On a grab's hydraulic cylinder this port piece takes oil at 200 bar from a G3/8 banjo bolt, whose sealing face is 101 mm from the cylinder's axis, and turns it into a steel pipe that runs along the cylinder, 15 mm outside and 11 inside, with its centre line 72 mm from that axis. It stands in a 30.5 mm round seat whose floor is 34 mm from the axis; a 10 mm hole in that floor leads to the piston chamber, and the two oils must never meet. These distances are measured along the piece, whose own centre line passes 30 mm to the side of the cylinder's axis. The yearly need is 80.

The piece has to be a port, an elbow and a plug at once. A 30 mm bar of S355, 67 long, does all three, and it welds to the cylinder.

From the outer face comes the G3/8 thread, then a 10 mm bore that stops 34 mm down. The 33 mm of solid bar below it closes off the piston chamber. If oil fills the whole seat, it pushes outwards with 20 × 731 = 14.6 kN; a 4 mm fillet round the bar carries that at about 55 MPa.

The pipe's end slides in from the side, into a notch 15.2 wide and 4 deep, cut to a flat 11 mm from the centre. A 9 mm cross hole joins it to the bore. Sideways entry lets the pipe be fitted last, between two pieces already welded.

The face and thread are finished after welding, so that the banjo seals square.

CAD program (FreeCAD, mm):

```python
"""Pipe stub. Z = 0 is its inner end, on the seat's floor 34 mm from the cylinder's axis; Z runs outward, and the pipe lies toward +X."""

import FreeCAD as App
import Part
from FreeCAD import Vector

EDGE = 1                              # chamfer at both ends of the bar
OIL_D = 10
G38 = 16.66
G38_CORE = 15.25
PORT_THREAD_L = 14
PORT_DRILL_L = 19
STUB_D = 30
STUB_SEAT = 34
STUB_END = 101
STUB_L = STUB_END - STUB_SEAT
PIPE_TOP_OUT = 72
PIPE_SEAT = 11
PIPE_SEAT_W = 15.2


def drilling(shape, at, way, *steps):
    """A stepped hole that enters at a point: each step is a diameter and its depth."""
    for d, depth in steps:
        shape = shape.cut(Part.makeCylinder(d / 2, depth, at, way))
    return shape


G38_PORT = [(G38, PORT_THREAD_L), (G38_CORE, PORT_DRILL_L)]


def pipe_seat(shape, z):
    """A notch that the feed pipe's end slides into from the side."""
    corner = Vector(PIPE_SEAT, -STUB_D / 2, z - PIPE_SEAT_W / 2)
    shape = shape.cut(Part.makeBox(STUB_D, STUB_D, PIPE_SEAT_W, corner))
    return drilling(shape, Vector(PIPE_SEAT, 0, z), Vector(-1, 0, 0), (OIL_D - 1, PIPE_SEAT))


PIPE_STUB_DEPTH = STUB_END - PIPE_TOP_OUT + OIL_D / 2

stub = Part.makeCylinder(STUB_D / 2, STUB_L)
stub = stub.makeChamfer(EDGE, [e for e in stub.Edges if isinstance(e.Curve, Part.Circle)])
stub = drilling(stub, Vector(0, 0, STUB_L), Vector(0, 0, -1), *G38_PORT, (OIL_D, PIPE_STUB_DEPTH))
stub = pipe_seat(stub, PIPE_TOP_OUT - STUB_SEAT)

result = stub.removeSplitter()
Part.show(result)
```
